Subject: shaft between gearbox and drive wheel of a 217 kg cleaning robot.

Distances run outward from the inner bearing's inner face. The housing holds two 6204 bearings (20 × 47 × 14), at 0 to 14 and 28 to 42 mm. A lip seal for a 25 mm running surface sits at 43 to 50 mm. The wheel's hub runs from 54 to 86 mm, with a 20 mm bore and a keyway for a 6 mm key; the tread's middle is at 64 mm. Inward, the gearbox has a hollow output with a 16 mm bore and a 5 mm keyway, open from -4 to -38 mm.

The wheel carries 700 N. Torque is 20 N m, with peaks of 40 N m in both directions. Wet floors, frequent starts. The wheel must come off from outside. Build rate: 400 shafts a year.

Torque decides the inner end. The 16 mm stub with its 3 mm deep keyway counts as 13 mm round, so 40 N m gives 16 × 40,000 / (π × 13³) = 93 MPa. C45 carries that and grinds well. Bending is milder: 700 N × 29 mm at the outer bearing gives 26 MPa on 20 mm.

A 25 mm collar between the bearings is shoulder and spacer for both; they are pressed on from either end. The seal also wants 25 mm, but a fixed step there would keep the outer bearing from passing. So the shaft stays at 20 mm, and a separate sleeve makes the running surface.

The outer end stops at 85 mm, 1 mm inside the hub's face. A washer on an M8 screw in the end therefore clamps hub, sleeve and bearing together.

The shaft is turned from both ends, the two keyways are milled, and the bearing seats are ground to k5.

The part in OpenSCAD (millimetres):

```openscad
// Wheel shaft.

$fn = 96;

WHEEL_HUB = 32;
AXLE_D = 20;
AXLE_COLLAR = 25;
AXLE_STUB = 16;
AXLE_STUB_L = 36;
BEARING_W = 14;
BEARING_GAP = 14;
SLEEVE_L = 12;
BEARINGS_L = 2 * BEARING_W + BEARING_GAP;
AXLE_L = BEARINGS_L + SLEEVE_L + WHEEL_HUB - 1;
WHEEL_KEY = [6, 22, 70, 3.5];
STUB_KEY = [5, 22, -20, 3];

// The half section of a round piece, from diameters and heights.
module profile(points) {
    polygon([for (p = points) [p[0] / 2, p[1]]]);
}

module stadium(width, height) {
    hull()
        for (side = [-1, 1])
            translate([side * (width - height) / 2, 0])
                circle(d = height);
}

// Feature: a round-ended key or its pocket along a shaft on z, from floor_x outward.
module keyway(key, floor_x) {
    width = key[0];
    length = key[1];
    middle = key[2];
    translate([floor_x, 0, middle])
        rotate([0, 90, 0])
            linear_extrude(height = width)
                stadium(length, width);
}

AXLE_THREAD = 16;

module shaft() {
    difference() {
        rotate_extrude()
            profile([
                [0, -AXLE_STUB_L],
                [AXLE_STUB - 2, -AXLE_STUB_L],
                [AXLE_STUB, 1 - AXLE_STUB_L],
                [AXLE_STUB, -1],
                [AXLE_D - 1, -1],
                [AXLE_D, -0.5],
                [AXLE_D, BEARING_W],
                [AXLE_COLLAR, BEARING_W],
                [AXLE_COLLAR, BEARING_W + BEARING_GAP],
                [AXLE_D, BEARING_W + BEARING_GAP],
                [AXLE_D, AXLE_L - 1],
                [AXLE_D - 2, AXLE_L],
                [8, AXLE_L],
                [8, AXLE_L - AXLE_THREAD],
                [0, AXLE_L - AXLE_THREAD]
            ]);
        keyway(WHEEL_KEY, AXLE_D / 2 - WHEEL_KEY[3]);
        keyway(STUB_KEY, AXLE_STUB / 2 - STUB_KEY[3]);
    }
}

shaft();
```
